- Job: lets a screw clamp an equipment box onto a hollow frame rail without squashing the rail.
- Rail: rectangular steel tube, 40 mm wide, 60 mm high, 2.5 mm wall. Its holes can be drilled to suit.
- The box's floor, 2 mm sheet, must lie flat on the rail's top face.
- Screw: M8 × 80, upright through the rail's middle, its head on the box floor. Below come a washer (16 mm outside, 1.6 mm thick) and a lock nut 9.2 mm high.
- Load: 17 kN of screw tension, held for years under vibration.
- The part must stay in the rail when the screw is taken out.
- Outdoors, wet; painted with the frame.
- 1,200 a year.

The part is a strut: it takes the 17 kN that the rail's 2.5 mm walls can't. Round S235 tube, 14 mm outside with a 2.5 mm wall, has a section of 90 mm², so the stress is 188 MPa, below the yield of 235. Its 9 mm bore passes the M8 screw, and the 16 mm washer covers its end.

It is sawn to 65 mm, 5 mm more than the rail's height. The top end sits flush, because the box floor must lie flat there and leaves no room for a weld bead. The 5 mm that stand out below take the fillet weld that keeps the sleeve in place.

The length also suits the screw: 2 + 65 + 1.6 + 9.2 = 77.8 mm, so an 80 mm screw just passes through its lock nut. Sawing is the only operation, since both ends are plain.

The part in CadQuery (millimetres):

```python
"""Crush sleeve."""

import cadquery as cq

TUBE_WALL = 2.5
SLEEVE_D = 14
SLEEVE_L = 65

outside = SLEEVE_D
bore = SLEEVE_D - 2 * TUBE_WALL
length = SLEEVE_L

result = cq.Workplane("XY").circle(outside / 2).circle(bore / 2).extrude(length)
```
